- A wing rib halfway along a drone's aileron. It keeps the two skins apart and stops the long hinge wire from bowing.
- Datum: y forward and z up in the wing's chord plane.
- Skins, inside: nose at about y 15, 18.6 mm above and 10 mm below the chord plane at the deepest.
- Outer spar: tube of 16 mm at y -25, z 4, glued.
- Hinge wire: 2 mm, at y -141.3, z 0. Bushed eyes at the aileron's two ends locate it.
- The aileron swings 25 degrees each way about the wire. At the rib it has a slot 4.4 mm wide, with room for a radius of 6.5 mm round the wire.
- Load at the wire: about 10 N up or down at 30 m/s.
- The same rib serves left and right wing: 400 a year.

Everything this rib does lies in one plane, so I cut it by laser from 3 mm birch plywood. A flat part without a front or back also fits either wing.

The outline is the skins' inside less a glue line. It stops at the hinge line, and only a round eye of 5.5 mm radius stands out behind. That eye enters the aileron's slot with 0.7 mm on each side and 1 mm round its rim, so it stays clear at full throw.

The wire's hole is 2.3 mm. The bushes at the ends already fix the wire; a tight third hole would bind if it sat a tenth off. This one only catches the wire when it bows. At 10 N the bearing pressure is 10 / (2 x 3) = 1.7 MPa, and 4.3 mm of wood surround the hole.

The spar's hole is 16.3 mm: the rib slides along the tube to its place and is glued there. I leave the web whole, without lightening holes.

CAD program (CadQuery, mm):

```python
"""Rib F. The plywood rib with the aileron's middle hinge, lying flat: its x is the wing's y"""

import math
import cadquery as cq

GLUE = 0.15  # bond line
PLAY = 0.3  # on the diameter of a hole that something slides, turns or is glued in
FLAP, WAIST, TRAIL = 50, 6.5, 1  # depth behind the hinge; half thickness there and at the trailing edge
WEDGE = (WAIST - TRAIL) / FLAP
FLAP_GAP = 0.8
PLUG_PLATE = 2
HORN_T = 2
HORN_X = FLAP_GAP + PLUG_PLATE + HORN_T / 2
WIRE_D = 2
KNUCKLE_EYE = 5.5
WING = (125, (105, 270, 30, 14, WAIST, FLAP), 1650, (-8, 127, 16.5, 9, WAIST, FLAP))
SKIN = 0.75
RIB_INSET = SKIN + GLUE
AILERON_X, AILERON_L = 1005, 639
AILERON_MID = HORN_X + (HORN_T + AILERON_L) / 2
HINGE_RIB_X = AILERON_X + AILERON_MID
RIB_T = 3
SPAR_AT = (-25, 4)
OUTER_SPAR_D = 16


def spaced(a, b, step):
    count = max(math.ceil(abs(b - a) / step), 3)
    return [a + (b - a) * k / count for k in range(count + 1)]


def foil_at(surface, x):
    root_x, root, tip_x, tip = surface
    share = (x - root_x) / (tip_x - root_x)
    return tuple(a + (b - a) * share for a, b in zip(root, tip))


def foil_height(foil, half, u):
    """Distance of one side from the chord at u * u of the curved part: round at the nose, tangent to the wedge behind."""
    _, run, up, down, waist, _ = foil

    def shape(front, u):
        s, back = u * u, waist + (waist / 2 + WEDGE * run) / 3
        return u * (front * (1 - s) ** 2 * (1 + 2 * s) + 3 * back * s * s * (1 - s) + waist * s ** 3)

    crest = 0.6
    front = ((up if half > 0 else down) - shape(0, crest)) / (shape(1, crest) - shape(0, crest))
    return shape(front, u)


def foil_side(foil, half, inset=0):
    """One side from nose to trailing edge: points of the curve, then the end of the wedge."""
    nose, run, _, _, waist, tail = foil
    points = []
    for u in spaced(0, 1, 1 / 16):
        slope = cq.Vector(2 * u * run, (foil_height(foil, half, u + 1e-4) - foil_height(foil, half, u - 1e-4)) / 2e-4).normalized()
        points.append((nose - u * u * run - inset * slope.y, half * max(foil_height(foil, half, u) - inset * slope.x, 0)))
    if inset > SKIN:
        tail = min(tail, (waist - inset - 0.8) / WEDGE)
    return [*points, (nose - run - tail, half * (waist - inset - WEDGE * tail))]


def foil_outline(foil, inset=0):
    upper, lower = foil_side(foil, 1, inset), foil_side(foil, -1, inset)
    return (
        cq.Workplane("XY")
        .spline(upper[:-1], parameters=list(range(len(upper) - 1)))
        .lineTo(*upper[-1])
        .lineTo(*lower[-1])
        .lineTo(*lower[-2])
        .spline(lower[-2::-1], parameters=list(range(len(lower) - 1)))
        .close()
    )


foil = foil_at(WING, HINGE_RIB_X + RIB_T / 2)
nose, run = foil[:2]
hinge = cq.Workplane("XY", origin=(nose - run, 0, 0))
spar = cq.Workplane("XY", origin=(*SPAR_AT, 0))

result = (
    foil_outline(foil, RIB_INSET)
    .extrude(RIB_T / 2, both=True)
    .cut(hinge.center(-50, 0).box(100, 40, RIB_T))
    .union(hinge.cylinder(RIB_T, KNUCKLE_EYE))
    .cut(hinge.cylinder(RIB_T, (WIRE_D + PLAY) / 2))
    .cut(spar.cylinder(RIB_T, (OUTER_SPAR_D + PLAY) / 2))
)
```
